This body carries a two-jaw air gripper (4 to 7 bar, 5 to 90 °C, damp; 3,000 a year). Measured down its centre line from the port face, it holds an M3 insert 4.8 across and 4.2 long; M3 screws at 4, 10.4 apart; 4 mm switches 25 apart, gripped by 2.3 × 6 elastic tubes at 4; opposed 9.9 mm pistons at 12.8, with seals running 2.4 to 7.2 off centre; a 20 × 5 × 0.5 label at 13.4; 4 × 11 screw sleeves at 21.6, 14.4 apart, with M3 nuts outside them; and 3 mm pivots with 2.5 mm tails at 28, 24 apart, for 8 mm jaws on 8.3 mm bushes, stopped 2° past parallel. A 7.8 mm spring, 6.25 long when shut, presses up with 34 N round a guide with a 2.5 socket, and a stirrup, 6.4 wide with legs 16.2 apart, hooks on with 3.2 of travel and stops on the underside at 32.

The seals need a smooth bore that keeps its size in damp air, so I mould it in PPS-GF40 and never cut it. Two polished cores meet under the port, inside the 2.4 mm that no seal crosses. Slides from above and below form the passage, switch bores, jaw slot and spring pocket.

The body is 16 mm thick, 0.1 mm inside each stirrup leg. A 20.4 mm web between two cheeks holds the bore. Beside it, 2.5 mm of wall remains under the label.

The slot is 8.5 mm wide at the pivots and clears the bushes by 0.2 mm. Two small pads under the web stop the arms. The spring pocket is 5.6 mm deep and leaves 1 mm under the bore, where 7 bar gives about 0.7 × 5 / 1 = 3.5 MPa. A peg in its roof centres the guide. Recesses 12.1 mm long give the stirrup's hooks their travel. The pivot holes are drilled and reamed in line after moulding.

The model, in FreeCAD:

```python
"""Housing."""

from math import cos, radians, sin, tan

import FreeCAD as App
import Part
from FreeCAD import Vector

DRAFT = 0.5  # degrees, on long moulded faces
POCKET_DRAFT = 2  # degrees, in shallow pockets
LEAD_IN = 0.3  # chamfer at the mouths of seats
INSIDE_R = 0.4  # round the floors of the guide recesses
WIDTH, THICK, HEIGHT = 32, 16, 32
HEAD_THICK, HEAD_HEIGHT = 12.8, 8.4
EDGE_R, SLOT_EDGE_R = 0.8, 0.5
SLOT_W = 8.6  # at the bottom face
BORE_DROP = 12.8
BORE_D = 10  # moulded to size on polished cores, so the seals run on the resin skin
ARCH_D = 10.4  # the bore's mouths, wide enough to pass the seals' lips
BORE_LEAD = 0.7  # cone from the arch into the bore
WEB_W, WEB_DROP, WEB_R = 20.4, 24.4, 2  # the block between the cheeks that holds the bore
PAD_PITCH, PAD_W, PAD_H, PAD_FLANK = 11.2, 2.4, 0.8, 30  # closing stops, half sunk in the web, with flanks at 30 degrees
SPRING_POCKET_D, SPRING_POCKET_DEPTH = 8.3, 5.6  # deep enough to keep the return spring clear of solid
PEG_D, PEG_L = 2.4, 2.5  # in the pocket's roof: it centres the spring guide
PASSAGE_D = 2.5
M3_CLEAR, HEAD_SEAT_D = 3.4, 5.8  # clearance hole and head seat for ISO 4762 M3, whose head is 5.5, or 5.68 knurled
MOUNT_PITCH, MOUNT_DROP, MOUNT_SEAT_DEPTH = 10.4, 4, 0.1
SLEEVE_PITCH, SLEEVE_DROP = 14.4, MOUNT_DROP + 17.6
NUT_FLATS, NUT_DEPTH = 5.5, 2.5  # pockets for ISO 4032 M3 nuts
SENSOR_D, SENSOR_PITCH = 4.1, 25  # for 4 mm inductive switches
CLAMP_HOLE_D, CLAMP_PITCH = 3, 20
CLAMP_LEAD, CLAMP_STOP_L = 0.2, 0.8  # the hole's lead-in, and a collar in it that stops the clamp
CLAMP_SEAT_D, CLAMP_FUNNEL = 2.2, 1  # beside the switch the hole narrows toward its inner side
CLAMP_SEAT_PITCH = CLAMP_PITCH - CLAMP_HOLE_D + CLAMP_SEAT_D
GUIDE_W, GUIDE_DROP, GUIDE_L, GUIDE_DEPTH, GUIDE_R = 6.6, 17.5, 12.1, 1.6, 0.6
PIVOT_PITCH, PIVOT_DROP = 24, 28
PLATE_L, PLATE_W, PLATE_T, PLATE_DROP, PLATE_GAP = 20, 5, 0.5, 13.4, 0.2
EJECTOR_D, EJECTOR_DEPTH, EJECTOR_PITCH, EJECTOR_DROP = 3, 0.05, 27, 12.5
SHUT_ANGLE = 2
ARM_TOP = 3
PITCH_R = PIVOT_PITCH / 2
PIN_HOLE_D = 3
PIN_HEAD_D = 5
PIN_HEAD_SINK = 0.4
PIN_HEAD_GAP = 0.1
TAIL_HOLE_D = 2.5
RIM_SEAT_D, RIM_SINK = 3.8, 0.5  # the rim lies below the back face
SLEEVE_D = 4
SLEEVE_L = THICK - 2 * NUT_DEPTH
SLEEVE_BAND = (3.85, 7)  # a waist locks it in, and thickens the web round it
BAND_RAMP = 0.4
INSERT_NECK = (3.8, 0.5)  # diameter and length
INSERT_KNURL, INSERT_GROOVE, INSERT_FOOT = (4.8, 2), (4, 0.8), (4.4, 0.9)
INSERT_STEPS = (INSERT_NECK, INSERT_KNURL, INSERT_GROOVE, INSERT_FOOT)
CLAMP_BORE = 1.3
CLAMP_L = 6
ORIGIN = Vector(0, 0, 0)
X_AXIS, Y_AXIS = Vector(1, 0, 0), Vector(0, 1, 0)


def slope(angle):
    return tan(radians(angle))


def arm_top(x, opened):
    """Height over the pivot of the arm's upper face, at x from the centre line."""
    tilt = opened + DRAFT
    return ARM_TOP / cos(radians(tilt)) - (PITCH_R - x) * slope(tilt)


BORE_PROFILE = [  # half of it: distance from the centre line, and radius
    (WIDTH / 2, 0), (WIDTH / 2, ARCH_D / 2 + (WIDTH - WEB_W) / 2 * slope(DRAFT)),
    (WEB_W / 2, ARCH_D / 2), (WEB_W / 2 - BORE_LEAD, BORE_D / 2),
]


def pair(pitch, level, y=0):
    """Two places, one each side of the centre line."""
    return [Vector(-pitch / 2, y, level), Vector(pitch / 2, y, level)]


def both_faces(shapes):
    """The shapes, and their mirror images on the other face of the housing."""
    return shapes + [shape.mirror(ORIGIN, Y_AXIS) for shape in shapes]


def polygon_face(points):
    return Part.Face(Part.makePolygon(points + points[:1]))


def trapezoid(width, height, flare):
    """Corners of a trapezoid that stands on the origin, as wide as its longer side; its flanks lean outward by the flare."""
    lean = height * slope(flare)
    low, top = width / 2 - max(lean, 0), width / 2 + min(lean, 0)
    return [(-low, 0), (low, 0), (top, height), (-top, height)]


def cross_bores(diameter, pitch, level, start, end):
    """Two cylinders along y, from start to end."""
    return [Part.makeCylinder(diameter / 2, end - start, place, Y_AXIS) for place in pair(pitch, level, start)]


def banded_rod(diameter, length, band):
    """The outside of a bush or sleeve, along y about its middle; the band keys it into the moulding."""
    band_d, band_l = band
    half = [(band_d / 2, band_l / 2), (diameter / 2, band_l / 2 + BAND_RAMP), (diameter / 2, length / 2), (0, length / 2)]
    outline = [(r, -y) for r, y in reversed(half)] + half
    return polygon_face([Vector(r, y, 0) for r, y in outline]).revolve(ORIGIN, Y_AXIS, 360)


sleeve_room = banded_rod(SLEEVE_D, SLEEVE_L, SLEEVE_BAND)

# Body, and the thinner head with the port
body = Part.makeBox(WIDTH, THICK, HEIGHT - HEAD_HEIGHT, Vector(-WIDTH / 2, -THICK / 2, -HEIGHT))
body = body.makeFillet(EDGE_R, body.Edges)
head = Part.makeBox(WIDTH, HEAD_THICK, BORE_DROP, Vector(-WIDTH / 2, -HEAD_THICK / 2, -BORE_DROP))
head = head.makeFillet(EDGE_R, head.Edges)
housing = body.fuse(head).removeSplitter()

# Jaw slot round the web, whose two pads stop the arms when nothing is gripped
slot = polygon_face([Vector(-WIDTH / 2, y, z - HEIGHT) for y, z in trapezoid(SLOT_W, HEIGHT - BORE_DROP, -DRAFT)])
slot = slot.extrude(Vector(WIDTH, 0, 0))
web = polygon_face([Vector(x, -THICK / 2, z - WEB_DROP) for x, z in trapezoid(WEB_W, WEB_DROP, DRAFT)])
web = web.extrude(Vector(0, THICK, 0))
web = web.makeFillet(WEB_R, [
    e for e in web.Edges if e.CenterOfMass.z < 0.01 - WEB_DROP and abs(e.CenterOfMass.x) > WEB_W / 2 - WEB_R
])
jaw_room = slot.cut(web)
for side in (-1, 1):
    pad = polygon_face([Vector(x, -THICK / 2, z) for x, z in trapezoid(PAD_W, PAD_H, PAD_FLANK)])
    pad = pad.extrude(Vector(0, THICK, 0))
    pad.rotate(ORIGIN, Vector(0, -1, 0), side * (DRAFT - SHUT_ANGLE))
    pad.translate(Vector(side * PAD_PITCH / 2, 0, arm_top(PAD_PITCH / 2, -SHUT_ANGLE) - PIVOT_DROP))
    jaw_room = jaw_room.cut(pad)
# lead-in of the spring pocket, between the cheeks
pocket_lead = Part.makeCone(
    SPRING_POCKET_D / 2 + LEAD_IN, SPRING_POCKET_D / 2 - LEAD_IN, 2 * LEAD_IN, Vector(0, 0, -WEB_DROP)
).common(slot)
housing = housing.cut(jaw_room).cut(pocket_lead).removeSplitter()
cheeks = [
    face for face in housing.Faces
    if isinstance(face.Surface, Part.Plane) and abs(face.CenterOfMass.y) < SLOT_W / 2 and abs(face.normalAt(0, 0).y) > 0.99
]
rims = [
    edge for face in cheeks for edge in face.Edges
    if abs(edge.CenterOfMass.x) > WIDTH / 2 - EDGE_R or edge.CenterOfMass.z < EDGE_R - HEIGHT
]
housing = housing.makeFillet(SLOT_EDGE_R, rims)

# Cylinder bore, with a lead-in cone and an arch at each end
outline = BORE_PROFILE + [(-x, r) for x, r in reversed(BORE_PROFILE)]
bore = polygon_face([Vector(x, r, -BORE_DROP) for x, r in outline]).revolve(Vector(0, 0, -BORE_DROP), X_AXIS, 360)
housing = housing.cut(bore)

# Pocket of the return spring, with the peg for the spring guide
housing = housing.cut(Part.makeCone(
    SPRING_POCKET_D / 2, SPRING_POCKET_D / 2 - SPRING_POCKET_DEPTH * slope(DRAFT), SPRING_POCKET_DEPTH, Vector(0, 0, -WEB_DROP)
))
peg = Part.makeCylinder(PEG_D / 2, PEG_L, Vector(0, 0, SPRING_POCKET_DEPTH - WEB_DROP - PEG_L))
peg = peg.makeChamfer(LEAD_IN, [min(peg.Edges, key=lambda edge: edge.CenterOfMass.z)])
housing = housing.fuse(peg).removeSplitter()

# Port face: room of the moulded-in insert, air passage and sensor bores
drop = 0
for diameter, length in INSERT_STEPS:
    drop += length
    housing = housing.cut(Part.makeCylinder(diameter / 2, length, Vector(0, 0, -drop)))
housing = housing.cut(Part.makeCylinder(PASSAGE_D / 2, BORE_DROP, Vector(0, 0, -BORE_DROP)))
for place in pair(SENSOR_PITCH, -BORE_DROP):
    housing = housing.cut(Part.makeCylinder(SENSOR_D / 2, BORE_DROP, place))

# Cross holes: the sensor clamps', each with a funnel into its seat and a collar behind it, and the upper mounting
cross_hole, clamp_seat = (CLAMP_PITCH, CLAMP_HOLE_D), (CLAMP_SEAT_PITCH, CLAMP_SEAT_D)
funnel = -CLAMP_L / 2 - CLAMP_FUNNEL
for start, way, (pitch, diameter) in ((funnel, 1, cross_hole), (CLAMP_L / 2, 1, clamp_seat), (CLAMP_L / 2 + CLAMP_STOP_L, -1, cross_hole)):
    radius = diameter / 2 - start * slope(DRAFT)
    for place in pair(pitch, -MOUNT_DROP, start):
        housing = housing.cut(Part.makeCone(radius, radius + CLAMP_L * slope(DRAFT), CLAMP_L, place, Vector(0, -way, 0)))
for side in (-1, 1):
    sections = []
    for y, (pitch, diameter) in ((funnel, cross_hole), (-CLAMP_L / 2, clamp_seat)):
        centre = Vector(side * pitch / 2, y, -MOUNT_DROP)
        sections.append(Part.Wire(Part.makeCircle(diameter / 2 - y * slope(DRAFT), centre, Y_AXIS)))
    housing = housing.cut(Part.makeLoft(sections, True))
housing = housing.cut(cross_bores(CLAMP_BORE, CLAMP_SEAT_PITCH, -MOUNT_DROP, -THICK / 2, THICK / 2))
housing = housing.cut(cross_bores(M3_CLEAR, MOUNT_PITCH, -MOUNT_DROP, -THICK / 2, THICK / 2))
housing = housing.cut(both_faces(
    cross_bores(HEAD_SEAT_D, MOUNT_PITCH, -MOUNT_DROP, -HEAD_THICK / 2, MOUNT_SEAT_DEPTH - HEAD_THICK / 2)
))

# Both faces: nut pockets, guide recess with its ledge, and type plate recess
nut_pockets = []
for place in pair(SLEEVE_PITCH, -SLEEVE_DROP):
    sections = []
    for depth in (0, NUT_DEPTH):
        corner_r = (NUT_FLATS / 2 + (NUT_DEPTH - depth) * slope(POCKET_DRAFT)) / cos(radians(30))
        corners = [
            place + Vector(corner_r * cos(radians(angle)), depth - THICK / 2, corner_r * sin(radians(angle)))
            for angle in range(30, 390, 60)
        ]
        sections.append(Part.makePolygon(corners + corners[:1]))
    nut_pockets.append(Part.makeLoft(sections, True, True))
housing = housing.cut(both_faces(nut_pockets))

guide = Part.makeBox(GUIDE_W, GUIDE_DEPTH, GUIDE_L, Vector(-GUIDE_W / 2, -THICK / 2, -GUIDE_DROP - GUIDE_L))
guide = guide.makeFillet(GUIDE_R, [e for e in guide.Edges if e.BoundBox.YLength > GUIDE_DEPTH / 2])
guide = guide.makeFillet(INSIDE_R, [e for e in guide.Edges if e.CenterOfMass.y > GUIDE_DEPTH - THICK / 2 - 0.01])
housing = housing.cut(both_faces([guide]))

end_r = PLATE_W / 2 + PLATE_GAP
end_x = PLATE_L / 2 + PLATE_GAP - end_r
top_left, top_right = pair(2 * end_x, end_r - PLATE_DROP, -THICK / 2)
low_left, low_right = pair(2 * end_x, -end_r - PLATE_DROP, -THICK / 2)
tip_left, tip_right = pair(2 * (end_x + end_r), -PLATE_DROP, -THICK / 2)
plate = Part.Wire([
    Part.LineSegment(top_left, top_right).toShape(),
    Part.Arc(top_right, tip_right, low_right).toShape(),
    Part.LineSegment(low_right, low_left).toShape(),
    Part.Arc(low_left, tip_left, top_left).toShape(),
])
housing = housing.cut(both_faces([Part.Face(plate).extrude(Vector(0, PLATE_T, 0))]))

# Ejector marks
housing = housing.cut(Part.makeCylinder(
    EJECTOR_D / 2, EJECTOR_DEPTH, Vector(0, HEAD_THICK / 2 - EJECTOR_DEPTH, -MOUNT_DROP), Y_AXIS
))
housing = housing.cut(cross_bores(EJECTOR_D, EJECTOR_PITCH, -EJECTOR_DROP, THICK / 2 - EJECTOR_DEPTH, THICK / 2))

# Room of the moulded-in sleeves
for place in pair(SLEEVE_PITCH, -SLEEVE_DROP):
    housing = housing.cut(sleeve_room.translated(place))

# Pivot holes: the seats of the pins' heads in front, and of their rims behind
for diameter, start, end in (
    (PIN_HOLE_D, -THICK / 2, 0),
    (PIN_HEAD_D + PIN_HEAD_GAP, -THICK / 2, PIN_HEAD_SINK - THICK / 2),
    (TAIL_HOLE_D, 0, THICK / 2),
    (RIM_SEAT_D, THICK / 2 - RIM_SINK, THICK / 2),
):
    housing = housing.cut(cross_bores(diameter, PIVOT_PITCH, -PIVOT_DROP, start, end))
housing = housing.removeSplitter()

# Lead-ins: pins and clamps enter from the front
for pitch, y, drop, size in ((PIVOT_PITCH, PIN_HEAD_SINK - THICK / 2, PIVOT_DROP, LEAD_IN), (CLAMP_PITCH, -HEAD_THICK / 2, MOUNT_DROP, CLAMP_LEAD)):
    edges = [edge for edge in housing.Edges if not edge.Degenerated]
    mouths = []
    for mouth in pair(pitch, -drop, y):
        near = [edge for edge in edges if (edge.CenterOfMass - mouth).Length < size]
        mouths.append(min(near, key=lambda edge: edge.Length))
    housing = housing.makeChamfer(size, mouths)

result = housing
Part.show(result)
```
